- Infill of a cabinet door that carries the door's only lock.
- Opening between the door's bars: 363.3 mm wide, 385.4 mm high. All four bars have grooves 6.6 mm wide and 6 mm deep, and are assembled round the panel.
- Lock: 19 mm threaded body with two flats 16 mm apart, to stand upright. Its axis is 29.1 mm from the left bar and 16.2 mm below the top bar, seen from the front. A nut, 22 mm across flats, clamps it from behind.
- A child pulling at the doors draws the lock inwards with about 115 N. The pull comes through the lock's cam, which catches the cabinet's frame 46 mm above the lock's axis. The key twists the lock.
- Splashes, disinfectant, 15 K of warming.
- 500 needed each year.

The panel floats in its frame, yet has to keep a lock from turning. Routed HDPE sheet, 6 mm thick, fits the grooves and takes no harm from water.

It measures 372.3 x 395.9 mm, stands on the lower groove's floor and has 1.5 mm free at the top and both sides. Growth over 15 K is 396 x 15 x 0.00015 = 0.9 mm.

The lock hole is 19.4 mm across, with flats 16.3 mm apart. The flats take the key's twist, so the nut only has to clamp. The hole's inside corners have a 3.5 mm radius, which a 6 mm cutter can follow.

The nut's corners clear the top bar by 3.5 mm. The child's pull also tilts the lock, with 115 x 0.046 = 5.3 Nm. The lock sits close to two bars, where the sheet is stiffest, but its give under 115 N at the cam, 46 mm above the axis, is still to be tested.

CAD program (OpenSCAD, mm):

```openscad
// Lock panel, seen from the front, with y up. The origin is the middle of the opening between the bars, at the panel's back face.

$fn = 96;

BAR = 25.4;
GROOVE_DEPTH = 6;
WIDTH = 900;
HEIGHT = 495;
CASTOR_H = 70;  // the castors and the plates on them, under the cabinet's frame
HEAVY_T = 4;
BASE = CASTOR_H + HEAVY_T;
IN_X = WIDTH / 2 - BAR;
PANEL_T = 6;
PANEL_PLAY = 1.5;  // room in the grooves for tolerances and 15 K of warming
DOOR_GAP = 4;
MID_GAP = 7;
HINGE_GAP = 7;
DOOR_W = IN_X - HINGE_GAP - MID_GAP / 2;
DOOR_H = HEIGHT - 2 * BAR - 2 * DOOR_GAP;
DOOR_X = (MID_GAP + DOOR_W) / 2;
DOOR_Z = BASE + HEIGHT / 2;
STILE = DOOR_H - 2 * BAR;
LOCK_X = 58;
LOCK_Z = BASE + 424;
LOCK_D = 19;
LOCK_FLATS = 16;
eps = 0.01;

// A panel that stands on the floor of its lower groove, with room to grow at the other edges.
module panel(width, height) {
    translate([0, -PANEL_PLAY / 2, 0])
        linear_extrude(PANEL_T)
            square([width + 2 * (GROOVE_DEPTH - PANEL_PLAY), height + 2 * GROOVE_DEPTH - PANEL_PLAY], center = true);
}

module door_panel() {
    panel(DOOR_W - 2 * BAR, STILE);
}

// standard cam lock hole, 19 with flats 16 apart
module lock_hole() {
    translate([LOCK_X - DOOR_X, LOCK_Z - DOOR_Z, -eps])
        linear_extrude(PANEL_T + 2 * eps)
            offset(r = 3.5) offset(delta = -3.5)
                intersection() {
                    circle(LOCK_D / 2 + 0.2);
                    square([LOCK_FLATS + 0.3, 2 * LOCK_D], center = true);
                }
}

difference() {
    door_panel();
    lock_hole();
}
```
